The front shell is the visible skirt of the cleaner's hood, and joins the top panel, which bears the handle, to the chassis. Datum: x from the centreline, y rearward from the middle, z up from the floor; mm.

- Chassis: towers at (±153, −77), top z 190, screwed from below; deck at z 163 with screws from above at (±156, 48). These also clamp the lid's leaf springs, 10 wide, which must not turn.
- Top panel: 2.4 thick, up to 296 wide, front edge at y −133, to lie 2 below the shell's surface. Six bosses, 7.5 across, at (±138, 12), (±130, −85), (±55, −121), screwed from below.
- Lid: meets the shell at y 40, z 160; the joint leans 7° forward as it rises.
- Sensor: M12, flange 20, looking level ahead, seat at y −141, z 166.5.
- Tracks: inner edges at x ±173, up to z 168.

Lifting load 160 N, at y −72. All screws 3.5 mm. Sun and chlorine. 20,000 a year.

Colour in full sun points to ASA, moulded with 2.4 mm walls. The flanks stay within 172 mm of the centreline, which clears the tracks by 1 mm, and lean inward higher up.

A sunk ledge, 9 mm wide, runs under the panel's edge with a gap of 0.3 mm. Six cups below it take the panel's bosses. Their floors carry the panel so that it lies 2 mm under the rim. The cups also locate the panel, and the screws pass up through their floors, out of sight.

The lift acts close to the two front screws, so they take nearly all of it: 160 x 120 / 125 / 2 = 77 N each. There, two posts hang from the shoulders onto the towers; with 10.6 mm of thread that is 77 / (π x 3.5 x 10.6) = 0.66 MPa. At the rear, the open edge would be floppy, so a web fills each shoulder at the joint. From its foot a tab reaches back under the lid to the deck screw. Low ribs on the tab keep the leaf spring from turning.

The sensor sits in a cup behind the sloping nose. It faces forward, across the pull, so a slide forms it.

The model, in FreeCAD:

```python
"""Front shell."""

import math
import FreeCAD as App
import Part
from FreeCAD import Vector

WALL = 2.4
DRAFT = 1
FINE_DRAFT = 0.6
SEAM_GAP = 0.3
SCREW = dict(d=3.5, length=13, head=6.6, pilot=2.75, clear=3.9, boss=7.5)
DECK_Z = 163
HOOD_FRONT_SCREW, HOOD_REAR_SCREW = (153, -77), (156, 48)  # driven from below and from under the lid
TOWER_Z = 190
HOOD_HUB = (10, 70)
HOOD_ROWS = [(-161, 85, 7, 50, 38), (-160, 118, 7, 50, 38), (-157, 150, 7, 50, 38), (-144, 173, 7, 50, 36), (-122, 195, 6, 44, 30), (-93, 215, 3, 32, 24),
             (-58, 229, 1, 22, 21), (-22, 236, 0, 19, 19), (14, 239, 0, 19, 19), (50, 238, 0, 19, 19), (85, 232, 0, 19, 19), (118, 220, 2, 22, 21),
             (145, 200, 3, 28, 24), (163, 177, 3, 32, 28), (173, 150, 3, 32, 28), (175, 120, 3, 32, 28)]
FLANK_X, FLANK_Z, FLANK_RISE, FLANK_LEAN, FLANK_CURVE = 172, 158, 80, 11, 5
SILL = [(-185, 149), (-156, 151), (-138, 156), (-115, 160), (-60, 161), (40, 160), (120, 161), (150, 158), (172, 155), (195, 154)]
NOSE_Y = -155.6
SEAM_Y, SEAM_Z, SEAM_LEAN = 40, 160, 7
PANEL_EDGE = [(0, -133), (42, -132), (79, -129), (107, -123), (126, -112), (138, -96), (144, -74), (147, -42), (148, 0), (148, 40), (147, 78), (143, 110), (133, 134), (112, 148), (80, 153), (42, 155), (0, 156)]
LEDGE = 9
SINK = 2
PANEL_EDGE_Z = 210
PANEL_SCREWS = [(138, 12), (130, -85), (55, -121)]
BOSS_DROP = 16
SENSOR_Y = -141
SENSOR_Z = 166.5
SENSOR_D = 20
SENSOR_THREAD = 12
LATCH_WIDTH = 10
LATCH_HEEL = 43
LATCH_Y = 55


def tan(degrees):
    return math.tan(math.radians(degrees))


def both(points):
    """Each point and its mirror image across X = 0."""
    return [(side * p[0], *p[1:]) for p in points for side in (1, -1)]


def rod(at, z0, z1, d):
    """A cylinder or plain hole along Z."""
    return Part.makeCylinder(d / 2, abs(z1 - z0), Vector(*at, min(z0, z1)))


def post(at, tip, root, d, draft=DRAFT):
    """A drafted boss or core pin along Z, d across at its tip."""
    wide = d + 2 * abs(tip - root) * tan(draft)
    low, high = (d, wide) if tip < root else (wide, d)
    return Part.makeCone(low / 2, high / 2, abs(tip - root), Vector(*at, min(tip, root)))


def pilot(at, mouth, floor, screw):
    """The drafted hole that a screw for plastics cuts its thread in."""
    return post(at, floor, mouth, screw["pilot"] - 2 * abs(floor - mouth) * tan(FINE_DRAFT), FINE_DRAFT)


def brick(x0, x1, y0, y1, z0, z1):
    """A box between those faces."""
    return Part.makeBox(abs(x1 - x0), abs(y1 - y0), abs(z1 - z0), Vector(min(x0, x1), min(y0, y1), min(z0, z1)))


def across(points, x0, x1):
    """A prism along X from its (y, z) section."""
    outline = Part.makePolygon([Vector(x0, y, z) for y, z in [*points, points[0]]])
    return Part.Face(outline).extrude(Vector(x1 - x0, 0, 0))


def flank_x(z):
    rise = max(z - FLANK_Z, 0) / FLANK_RISE
    return FLANK_X - FLANK_LEAN * rise - FLANK_CURVE * rise**2


def hood_section(row, inset):
    """One smooth line from flank to flank, in a plane that fans out from the hood's hub."""
    y, z, bow, wide, deep = row
    reach = math.hypot(y - HOOD_HUB[0], z - HOOD_HUB[1])
    dy, dz = (y - HOOD_HUB[0]) / reach, (z - HOOD_HUB[1]) / reach
    flank = lambda r: (flank_x(HOOD_HUB[1] + r * dz), r)
    shoulder = flank(reach - bow)
    crown = lambda x: (x, reach - bow * (x / shoulder[0]) ** 2)
    half = [*(flank(40 + (shoulder[1] - deep - 40) * f) for f in (0, 0.3, 0.58, 0.82, 1)), shoulder, *(crown((shoulder[0] - wide) * f) for f in (1, 0.75, 0.4))]
    poles = [Vector(x, r, 0) for x, r in [*half, crown(0), *((-x, r) for x, r in half[::-1])]]
    poles = [poles[0] * 2 - poles[1], *poles, poles[-1] * 2 - poles[-2]]
    points = []
    for a, b, c in zip(poles, poles[1:], poles[2:]):
        way = (c - a).normalize()
        p = (a + b * 4 + c) * (1 / 6) + Vector(-way.y, way.x, 0) * inset
        points.append(Vector(p.x, HOOD_HUB[0] + p.y * dy, HOOD_HUB[1] + p.y * dz))
    curve = Part.BSplineCurve()
    curve.interpolate(Points=points, Parameters=[float(k) for k in range(len(points))])
    return Part.Wire([curve.toShape(), Part.makeLine(points[-1], points[0])])


def hood(inset=0):
    """The hood as one solid, its surface inset by that much."""
    return Part.makeLoft([hood_section(row, inset) for row in HOOD_ROWS], True, False, False, 8)


HOOD = hood()
SKIN = max(HOOD.Faces, key=lambda face: face.Area)


def dome(inset=0):
    """The surface of the grey panels."""
    return hood(SINK + inset)


def skin_at(at):
    """The point of the hood above that place, and its normal."""
    inside = Part.makeLine(Vector(*at, 0), Vector(*at, 300)).common(HOOD)
    point = max((v.Point for v in inside.Vertexes), key=lambda p: p.z)
    normal = SKIN.normalAt(*SKIN.Surface.parameter(point))
    return point, normal * math.copysign(1, normal.z)


def hood_z(at):
    point, normal = skin_at((abs(at[0]), at[1]))
    return round(point.z - SINK / normal.z)


def plan_outline(half, grow):
    ring = [Vector(x, y, 0) for x, y in [*half, *((-x, y) for x, y in half[-2:0:-1])]]
    ways = [(ring[(k + 1) % len(ring)] - ring[k - 1]).normalize() for k in range(len(ring))]
    curve = Part.BSplineCurve()
    curve.interpolate(Points=[p + Vector(way.y, -way.x, 0) * grow for p, way in zip(ring, ways)], PeriodicFlag=True)
    curve.setOrigin(len(half))  # the closing point lies at the rear
    return Part.Face(Part.Wire([curve.toShape()]))


def upright(half, grow=0.0, low=140):
    """A prism through the hood from the right half of its plan outline."""
    return plan_outline(half, grow).translated(Vector(0, 0, low)).extrude(Vector(0, 0, 270 - low))


def panel_prism(way, grow, low):
    """The same for the grey panels' edge, drafted to open upward before (-1) or behind (1) the seam."""
    lean = Vector(tan(DRAFT), way * tan(DRAFT), 1)
    outline = plan_outline(PANEL_EDGE, grow).translated(Vector(0, 0, PANEL_EDGE_Z) + lean * (low - PANEL_EDGE_Z))
    right = outline.extrude(lean * (270 - low)).common(brick(0, 200, -200, 200, -1, 280))
    return right.fuse(right.mirror(Vector(0, 0, 0), Vector(1, 0, 0)))


def under_sill():
    line = [Vector(-250, y, z) for y, z in SILL]
    corners = [line[-1], Vector(-250, 260, line[-1].z), Vector(-250, 260, 0), Vector(-250, -260, 0), Vector(-250, -260, line[0].z), line[0]]
    curve = Part.BSplineCurve()
    curve.interpolate(Points=line)
    return Part.Face(Part.Wire([curve.toShape(), *(Part.makeLine(a, b) for a, b in zip(corners, corners[1:]))])).extrude(Vector(500, 0, 0))


def seam_y(z):
    return SEAM_Y - (z - SEAM_Z) * tan(SEAM_LEAN)


def beside_seam(way, shift):
    """All that lies behind (1) or before (-1) the seam between hood and lid."""
    return across([(seam_y(0) + shift, 0), (seam_y(300) + shift, 300), (way * 260, 300), (way * 260, 0)], -250, 250)


def cup_floor(at):
    return hood_z(at) - BOSS_DROP


def cup_pocket(at, grow=0.0):
    """The room in a cup that takes a boss from above."""
    return post(at, cup_floor(at) - grow, hood_z(at) + 9, SCREW["boss"] + 0.6 + 2 * grow)


def under_skin(shape, at, depth):
    """A boss or cup at that place, its top sloping with the hood at that depth."""
    point, normal = skin_at(at)
    place = App.Placement(point - normal * depth, App.Rotation(Vector(0, 0, 1), normal))
    return shape.cut(brick(-60, 60, -60, 60, 0, 90).transformed(place.toMatrix()))


def gusset(side, y, inner_x):
    """Outline of a web that fills the shoulder at y, as a prism along Y."""
    edge = [(flank_x(z) - WALL / 2 - 0.2, z) for z in (DECK_Z, 180, 196, 210)]
    for x in (157, 153.5, 149.5, 148.6, inner_x - 1):
        point, normal = skin_at((x, y))
        if x >= inner_x - 1:
            edge.append((x, point.z - (WALL / 2 if x > 149 else SINK + 1.6 * WALL) / normal.z))
    outline = Part.makePolygon([Vector(side * x, 0, z) for x, z in [*edge, (inner_x, DECK_Z), edge[0]]])
    return Part.Face(outline).extrude(Vector(0, 100, 0))


def blue_shell(way, cups):
    """The skirt before (-1) or behind (1) the seam, with the sunk ledge and the screw cups that carry the grey panel."""
    shell = HOOD.common(beside_seam(way, way * SEAM_GAP))
    shell = shell.cut([under_sill(), upright(PANEL_EDGE, -LEDGE)])
    shell = shell.cut(panel_prism(way, 0, 165).cut(dome(WALL + SEAM_GAP)))
    shell = shell.cut(dome(2 * WALL + 0.1))
    shell = shell.cut(hood(WALL).cut(panel_prism(way, 2, 0)))
    shell = shell.fuse([under_skin(cup_pocket(at, WALL), at, SINK + WALL + 1.6) for at in cups])
    return shell.cut([*(cup_pocket(at) for at in cups), *(rod(at, cup_floor(at) - 5, cup_floor(at) + 1, SCREW["clear"]) for at in cups)])


def at_sensor(shape):
    """On the sensor's seat, Z pointing level ahead and Y up."""
    place = App.Placement(Vector(0, SENSOR_Y, SENSOR_Z), App.Rotation(Vector(1, 0, 0), 90))
    return shape.transformed(place.toMatrix())


def sensor_seat():
    """The cup behind the nose, its sides running up into the wall."""
    r = SENSOR_D / 2 + WALL
    left, right = Vector(-r, 0, -WALL), Vector(r, 0, -WALL)
    sides = Part.makePolygon([right, Vector(r + 0.3, r + 3, -WALL), Vector(-r - 0.3, r + 3, -WALL), left])
    outline = Part.Wire([Part.Arc(left, Vector(0, -r, -WALL), right).toShape(), *sides.Edges])
    seat = Part.Face(outline).extrude(Vector(0, 0, 20))
    return at_sensor(seat).common(hood(WALL / 2))


def make_front_shell():
    feet, tab_x, tab_top = both([HOOD_FRONT_SCREW]), HOOD_REAR_SCREW[0], DECK_Z + WALL
    web = across([(seam_y(z) - back, z) for z, back in ((DECK_Z, SEAM_GAP), (245, SEAM_GAP), (245, SEAM_GAP + WALL), (DECK_Z, SEAM_GAP + WALL))], -180, 180)
    shell = blue_shell(-1, both(PANEL_SCREWS))
    shell = shell.fuse([*(under_skin(post(at, TOWER_Z, 230, SCREW["boss"]), at, WALL / 2) for at in feet), sensor_seat(), *(web.common(gusset(side, SEAM_Y - 9, tab_x - 7)) for side in (1, -1))])
    # tabs that reach from the webs under the lid
    tabs = [brick(side * (tab_x - 7), side * (tab_x + 8), seam_y(DECK_Z) - 2, LATCH_Y + 1.5, DECK_Z, tab_top) for side in (1, -1)]
    shell = shell.fuse([*tabs, *(brick(side * tab_x + way * (LATCH_WIDTH / 2 + 0.2), side * tab_x + way * (LATCH_WIDTH / 2 + 1.7), LATCH_HEEL, LATCH_Y - 2, tab_top, tab_top + 1.5) for way in (1, -1) for side in (1, -1))])
    holes = [*(pilot(at, TOWER_Z, hood_z(at) - 2, SCREW) for at in feet), *(rod(at, DECK_Z - 1, tab_top + 1, SCREW["clear"]) for at in both([HOOD_REAR_SCREW]))]
    holes.append(brick(-100, 100, NOSE_Y - 5, NOSE_Y, 140, 160))  # breaks the nose's lower edge
    holes.append(brick(-11, 11, SENSOR_Y + WALL, SENSOR_Y + 14, SENSOR_Z, SENSOR_Z + 9.2))  # room for the sensor's nut under the ledge
    shell = shell.cut([*holes, at_sensor(rod((0, 0), -WALL, 0, SENSOR_THREAD + 0.3)), at_sensor(post((0, 0), 0, 20, SENSOR_D + 0.3))])
    return shell.removeSplitter()


result = make_front_shell()
Part.show(result)
```
